A robot's turntable is driven by a pinion at its edge. When the lift is up, a hand could reach the teeth. The guard must shut off the pinion on every side but the one where it meshes.

Datum: the pinion's axis and the frame's top face.
- Pinion: 72.5 mm over the tips, teeth 6 to 24 mm above the frame, with a 30 mm hub below them.
- Ring gear: 410 mm over the tips, its axis 236.25 mm away. A shroud covers the rest of it and leaves a gap about 85 mm wide for the guard.
- The turntable plate turns 28 mm above the frame.
- Four M5 screws go down through the frame into the gearmotor on a 52 mm circle, the first 20° clockwise off the line of centres, seen from above.
- The body's cover is cut out to a 60 mm radius round the axis.

It has to survive a shove by hand. 1,000 a year.

Flat sheet with three bends does this job, and 1,000 a year doesn't ask for a press tool. I use 2 mm galvanised steel, laser-cut and bent, with no welding.

The three walls stand 40 mm from the axis inside, which leaves nearly 4 mm round the pinion. They are 25 mm high: above the teeth, and 3 mm under the turning plate, which acts as the lid. The side walls end 31 mm toward the ring gear, about 4 mm from its tips. The guard is 84 mm wide, so it fills the gap in the shroud.

At the two back corners the walls stop short of each other. That leaves slits of about 4 mm, so the bends don't collide.

A 34 mm hole passes the pinion's hub. The gearmotor's own four screws also hold the guard. With low heads they stay under the teeth, but the pinion must then go on last.

CAD program (build123d, mm):

```python
"""Pinion guard. Keeps fingers out of the mesh while the lift is up; its open side, -x, meets the gear ring."""

from math import cos, radians, sin
from build123d import *

TURN_ANGLE = 65
TURN_BOLT_R = 26
GUARD_HALF, GUARD_BACK, GUARD_H, GUARD_HOLE = 41, 31, 25, 34
SHEET_T = 2
PASS = {3: 3.4, 4: 4.5, 5: 5.5, 6: 6.6, 8: 9, 10: 11, 12: 12.5}
REAR = (1, 0, 0)
ON_BASE = (Align.CENTER, Align.CENTER, Align.MIN)
CUT = Mode.SUBTRACT


def polar(r, angle, centre=(0, 0)):
    return (centre[0] + r * cos(radians(angle)), centre[1] + r * sin(radians(angle)))


def bolt_circle(r, count, phase=0, centre=(0, 0)):
    return [polar(r, phase + 360 * k / count, centre) for k in range(count)]


def rod(d, z0, z1, at=((0, 0),), mode=Mode.ADD):
    with Locations(*[(x, y, z0) for x, y in at]):
        Cylinder(d / 2, z1 - z0, align=ON_BASE, mode=mode)


def bore(d, z0, z1, at=((0, 0),)):
    rod(d, z0, z1, at, CUT)


def bent_strip(middle_line):
    """The section of a sheet bent along that middle line, with an inside radius of one thickness."""
    with BuildSketch(mode=Mode.PRIVATE) as section:
        with BuildLine():
            FilletPolyline(*middle_line, radius=1.5 * SHEET_T)
        trace(line_width=SHEET_T)
    return section.sketch


GUARD_FLANGE, GUARD_SCREWS = GUARD_HALF - 2 * SHEET_T, bolt_circle(TURN_BOLT_R, 4, 45 - TURN_ANGLE)

low = SHEET_T / 2
with BuildPart() as guard:
    sides = bent_strip([(-GUARD_HALF, GUARD_H), (-GUARD_HALF, low), (GUARD_HALF, low), (GUARD_HALF, GUARD_H)])
    extrude(Plane.YZ.offset(-GUARD_BACK) * sides, GUARD_BACK + GUARD_FLANGE, dir=REAR)
    extrude(Plane.XZ * bent_strip([(0, low), (GUARD_HALF, low), (GUARD_HALF, GUARD_H)]), GUARD_FLANGE, both=True)
    bore(GUARD_HOLE, 0, SHEET_T)
    bore(PASS[5], 0, SHEET_T, GUARD_SCREWS)

result = guard.part
```
